This fixed core of a 68 mm gimbal motor carries bearings, stator and terminal board, and hangs from the cover. Heights start at the front bearing's outer face.

- Bearings 30 × 7 mm, bonded: 0–7 and 20.5–27.5; 2 mm wave washer behind the front one. Side loads 520 N front, 440 N opposite.
- Stator: bore 34, from 1 to 26. Its round key, radius 3.1, centred 19.4 out, faces the cable window.
- Coils, wiring: to 28.7; only the three phase ends rise higher, to 31, along the outer side of the pins' body, up to 22.2 out.
- Rotor: 68 mm rim ends at 26; its 64.6 mm cage at 27.15.
- Phase pins: body 7.6 × 2.5, 20.5 out towards the window, up to 30.
- Terminal board: underside at 32, 14.6 wide, 18.3–28.3 out; 5.2 ears with M2 screws at ±8.4, 18.6 out.
- Cover: seats at 35.8, bore 60 × 1.1 deep; four M3 on 53.5, 45° from the window.
- Mounting screws on 44 reach 32.5.
- Shaft end, circlip and encoder board: within 25 mm across, between the rear bearing and the cover.

Dry, coarse dirt. 1,500 yearly.

The two bearings must share one axis, so hub and flange are one piece of 6061-T6, with both seats turned in one chucking. Milling adds the bays and holes, and black anodising finishes it.

The seats are 30.02 mm, which leaves room for retaining compound. The hub is 33.9 mm outside. Its keyway, radius 3.2, leaves 0.95 mm of wall at the relief between the seats. The full tube there sees at most 520 × 20.5 / 1,318 mm³ = 8 MPa.

A shoulder at 26 stops the stator. The floor lies from 29.5 to 32, clear of the wiring that ends at 28.7, and has an 11 × 4.4 mm slot for the pins and the phase ends beside them. The 68 mm skirt starts at 26.5, so it runs 0.5 mm from the rotor. Its 66 mm bore surrounds the cage and screens that gap.

The 59.9 mm spigot centres the cover. The 47.5 mm cavity clears the mounting screws. Three bays widen it and leave metal for the cover screws.

The model, in build123d:

```python
"""Base. Base with its bearing hub. Origin: the free end of the hub."""

import math
from build123d import *

BODY_D = 68
HEIGHT = 48
EDGE = 0.3                      # edge break and lead-in
PATTERN = 45                    # all bolt patterns stand at this angle to the window
WINDOW_ANGLE = -90
COVER_H = 4.3
SPIGOT_D, SPIGOT_H = 60, 1.2
SPIGOT_PLAY = 0.1
SEAM = 0.1                      # the rim stands clear, so that the screws clamp on the spigot's top
SCREW_CIRCLE = 53.5
SCREW_D = 3
POST_THREAD = 2
BEARING_D = 30
BEARING_W = 7
BEARING_FIT = 0.02                                                     # room for the retaining compound
BEARING_SEAT = BEARING_D + BEARING_FIT
FRONT_Z, BEARING_SPAN = 9, 20.5
WAVE_FITTED = 2
HUB_Z = FRONT_Z
REAR_Z = FRONT_Z + BEARING_SPAN
STATOR_BORE = 34
SHEET, SHEET_PITCH, SHEETS = 0.35, 0.368, 68                           # 25 high, at a stacking factor of 0.95
KEYWAY_R = 3.2
KEYWAY_DEPTH = 0.8
KEYWAY_Y = KEYWAY_DEPTH - STATOR_BORE / 2 - KEYWAY_R
STACK_Z = 10
STACK_H = (SHEETS - 1) * SHEET_PITCH + SHEET
RIM_H, LAND_D, SLOPE_H = 8.1, 63.5, 2.2
LAND = HEIGHT - COVER_H - SEAM - HUB_Z
SKIRT = LAND - RIM_H
BASE_H = LAND + SPIGOT_H
SKIRT_BORE, SKIRT_DEPTH, FLOOR_T = 66, 3, 2.5
FLOOR = SKIRT + SKIRT_DEPTH + FLOOR_T
HUB_D = STATOR_BORE - 0.1                                              # room for the stack's scatter and the retaining compound
FRONT_SHOULDER, REAR_SHOULDER = BEARING_W + WAVE_FITTED, REAR_Z - HUB_Z
HUB_SHOULDER_D, HUB_SHOULDER = 36, STACK_Z + STACK_H - HUB_Z
ABUTMENT_D, ABUTMENT_W, RELIEF_D, CLIP_ROOM_D = 25, 1, 30.5, 31.5
CAVITY_D, BAY_D, BAY_ANGLE, BAY_R = 47.5, 57, 74, 3.3                  # encoder cavity and its three bays
RECESS_W, RECESS_Y, RECESS_R = 15, -28.5, 1.6                          # seat of the terminal board
PASSAGE_SIZE = (11, 4.4)                                               # way of the pin header
TERMINAL_PLAY = 0.2
TERMINAL_L = 10
TERMINAL_HOLE_Y = -20.5
EAR_SPAN = 16.8
EAR_Y = -18.6
ON_FLOOR = (Align.CENTER, Align.CENTER, Align.MIN)


def polar(radius, angle, z=0):
    return Vector(radius * math.cos(math.radians(angle)), radius * math.sin(math.radians(angle)), z)


def half_section(*corners):
    """The section of a turned piece, through (diameter, z) corners; a third number breaks that corner by so much."""
    points = [Vector(c[0] / 2, c[1]) for c in corners]
    outline = []
    for k, (corner, here) in enumerate(zip(corners, points)):
        neighbours = (points[k - 1], points[(k + 1) % len(points)])
        outline += [here + (other - here).normalized() * corner[2] for other in neighbours] if len(corner) > 2 else [here]
    return Plane.XZ * Face(Wire.make_polygon(outline))


def bay_sketch():
    """A bay of the encoder cavity between two screw bosses, about +x."""
    with BuildSketch(mode=Mode.PRIVATE) as bay:
        Polygon((0, 0), polar(BAY_D, -BAY_ANGLE / 2), polar(BAY_D, BAY_ANGLE / 2), align=None)
        Circle(BAY_D / 2, mode=Mode.INTERSECT)
        fillet(bay.vertices().group_by(Axis.X)[-1], BAY_R)
        Circle(CAVITY_D / 2 - 2 * BAY_R, mode=Mode.SUBTRACT)
    return bay.sketch


rear_seat = REAR_SHOULDER + BEARING_W
with BuildPart() as base:
    revolve(half_section(
        (HUB_D, 0, EDGE), (HUB_D, HUB_SHOULDER), (HUB_SHOULDER_D, HUB_SHOULDER), (HUB_SHOULDER_D, SKIRT + SKIRT_DEPTH),
        (SKIRT_BORE, SKIRT + SKIRT_DEPTH), (SKIRT_BORE, SKIRT), (BODY_D, SKIRT, EDGE), (BODY_D, LAND - SLOPE_H), (LAND_D, LAND),
        (SPIGOT_D - SPIGOT_PLAY, LAND), (SPIGOT_D - SPIGOT_PLAY, BASE_H, EDGE), (CAVITY_D, BASE_H), (CAVITY_D, FLOOR),
        (CLIP_ROOM_D, FLOOR, EDGE), (CLIP_ROOM_D, rear_seat), (BEARING_SEAT, rear_seat, EDGE), (BEARING_SEAT, REAR_SHOULDER),
        (ABUTMENT_D, REAR_SHOULDER), (ABUTMENT_D, REAR_SHOULDER - ABUTMENT_W), (RELIEF_D, REAR_SHOULDER - ABUTMENT_W),
        (RELIEF_D, FRONT_SHOULDER + ABUTMENT_W), (ABUTMENT_D, FRONT_SHOULDER + ABUTMENT_W), (ABUTMENT_D, FRONT_SHOULDER),
        (BEARING_SEAT, FRONT_SHOULDER), (BEARING_SEAT, 0, EDGE)), Axis.Z)
    with BuildSketch(Plane.XY.offset(FLOOR)):       # bays
        with PolarLocations(0, 3, WINDOW_ANGLE + 90, 270):
            add(bay_sketch())
    extrude(amount=BASE_H - FLOOR, mode=Mode.SUBTRACT)
    with BuildSketch(Plane.XY.offset(FLOOR)):       # seat of the terminal board
        with Locations((0, RECESS_Y)):
            RectangleRounded(RECESS_W, TERMINAL_L + 2 * TERMINAL_PLAY, RECESS_R, align=(Align.CENTER, Align.MIN))
    extrude(amount=BASE_H - FLOOR, mode=Mode.SUBTRACT)
    with BuildSketch(Plane.XY.offset(FLOOR)):       # passage for the pin header, and the board's screw holes
        with Locations((0, TERMINAL_HOLE_Y)):
            SlotOverall(*PASSAGE_SIZE)
        with Locations((0, EAR_Y)), GridLocations(EAR_SPAN, 0, 2, 1):
            Circle(POST_THREAD / 2)
    extrude(amount=-FLOOR_T, mode=Mode.SUBTRACT)
    with Locations((0, KEYWAY_Y, 0)):               # keyway, on the window's side
        Cylinder(KEYWAY_R, HUB_SHOULDER, align=ON_FLOOR, mode=Mode.SUBTRACT)
    with Locations((0, 0, BASE_H)), PolarLocations(SCREW_CIRCLE / 2, 4, PATTERN):
        Hole(SCREW_D / 2)

result = base.part
```
